Each of these pinions takes the 11 mm square key of a three-jaw chuck and turns its scroll. There are three per chuck, so 1,800 a year. The key torque is 60 N m.

The pinion lies radially, its axis 27 mm from the chuck's back. Distances here are from the chuck's axis. The scroll has 81 crown teeth with 30° flanks, module 2 at their outer end, 81 mm out; they run in to 65 mm and point to the chuck's axis. The pinion's pitch radius at 81 mm is 10 mm.

The chuck body gives a 25 mm bore from 82 mm to the rim at 105 mm, and an 8 mm hole from 37 to 45 mm. Between 45.5 and 64 mm the pinion passes a slot 14 mm wide. It goes in from the rim and must not stand out of it. A 5 mm pin, parallel to the chuck's axis, crosses at 93 mm, with its centre 12.5 mm from the pinion's axis, to keep it in.

Oil, coolant and fine chips reach it.

Module 2 and a pitch radius of 10 mm give ten teeth. They measure 23.2 mm over the tips and pass the 25 mm bore; eleven would measure 25.2 mm and not go in. At 20 degrees so few teeth would be undercut, but with 30 degree flanks and a short addendum of 1.6 mm they are not.

At the teeth's mean radius of 9 mm, 60 N m becomes 6.7 kN. I therefore support the pinion on both sides of them, with a 25 mm journal at the rim and an 8 mm stub in the hub. Tooth strength is still to be tested.

It is turned from 20MnCr5, with broached socket and milled teeth, then case-hardened for a hard surface on a tough core. Stub and journal are ground. A 15 mm neck behind the teeth lets the cutter run out and sees 16 × 60,000 / (π × 15³) = 91 MPa in torsion.

The socket is 11.1 mm square and 13 mm deep. A ring groove clears the retaining pin, and the outer end stays 2 mm inside the rim.

CAD program (CadQuery, mm):

```python
"""Pinion."""

from math import acos, cos, degrees, pi, radians, sin, tan
import cadquery as cq

EDGE = 0.5
BACKLASH = 0.1
HUB_OUT_R = 45
PINION_R = 12.5
PINION_END = 103
KEY_SQUARE = 11
KEY_SOCKET = 13
BEVEL_M, BEVEL_ANGLE, PINION_TEETH, CROWN_TEETH, TOE = 2, 30, 10, 81, 65  # stub teeth
HEEL, PITCH_R, ADDENDUM = BEVEL_M * CROWN_TEETH / 2, BEVEL_M * PINION_TEETH / 2, 0.8 * BEVEL_M
STUB_R = 4
SHANK_R = 6
STUB_END = 38
PIN_AT = 93
PIN_R = 2.5


def polar(r, angle):
    return r * cos(radians(angle)), r * sin(radians(angle))


def rod(r, z0, z1, edge=EDGE):
    return [(r - edge, z0), (r, z0 + edge), (r, z1 - edge), (r - edge, z1)]


def turned(outside, inside=None):
    inside = inside or [(0, outside[0][1]), (0, outside[-1][1])]
    section = cq.Workplane("XZ").polyline([*outside, *inside[::-1]]).close()
    return section.revolve(360, (0, 0, 0), (0, 1, 0))


def groove(r, z0, z1):
    return turned([(r + 10, z0), (r + 10, z1)], [(r, z0), (r, z1)])


def tooth_gap(module, teeth, angle, root, tip, z):
    """One involute tooth gap about +X."""
    base = module * teeth / 2 * cos(radians(angle))
    involute = lambda r: tan(acos(base / r)) - acos(base / r)
    half = lambda r: degrees((pi / 2 + BACKLASH / module) / teeth + involute(r) - involute(module * teeth / 2))
    flank = [polar(r, half(r)) for r in (base, (base + tip) / 2, tip + 0.1)]
    mirrored = [(x, -y) for x, y in flank]
    return (
        cq.Workplane("XY", origin=(0, 0, z))
        .moveTo(*flank[0])
        .threePointArc(flank[1], flank[2])
        .lineTo(flank[2][0] + 1, 0)
        .lineTo(*mirrored[2])
        .threePointArc(mirrored[1], mirrored[0])
        .threePointArc((root, 0), flank[0])
        .close()
        .val()
    )


pinion_tip = lambda z: (PITCH_R + ADDENDUM) * z / HEEL
PINION = [*rod(STUB_R - 0.02, STUB_END, TOE)[:2], (STUB_R - 0.02, HUB_OUT_R + 1), (SHANK_R, HUB_OUT_R + 3), (SHANK_R, TOE),
          (pinion_tip(TOE), TOE), (pinion_tip(HEEL), HEEL), (pinion_tip(HEEL), HEEL + 3), *rod(PINION_R - 0.02, HEEL + 3, PINION_END)]
PINION_GROOVES = [(7.5, HEEL, HEEL + 3), (PINION_R - PIN_R - 0.1, PIN_AT - PIN_R - 0.05, PIN_AT + PIN_R + 0.05)]

pinion = turned(PINION)
for sizes in PINION_GROOVES:
    pinion = pinion.cut(groove(*sizes))

gap = tooth_gap(BEVEL_M, PINION_TEETH, BEVEL_ANGLE, PITCH_R - 1.1 * BEVEL_M, PITCH_R + ADDENDUM, HEEL)
cone = cq.Workplane(obj=cq.Solid.makeLoft([gap.scale(z / HEEL) for z in (TOE - 1, HEEL + 1)]))
for i in range(PINION_TEETH):
    pinion = pinion.cut(cone.rotate((0, 0, 0), (0, 0, 1), (180 + 360 * i) / PINION_TEETH))

# for an 11 mm square chuck key
top = cq.Workplane("XY", origin=(0, 0, PINION_END))
pinion = pinion.cut(top.rect(KEY_SQUARE + 0.1, KEY_SQUARE + 0.1).extrude(-KEY_SOCKET))
pinion = pinion.cut(top.circle((KEY_SQUARE + 0.5) / 2).extrude(-(KEY_SOCKET + 2)))

result = pinion
```
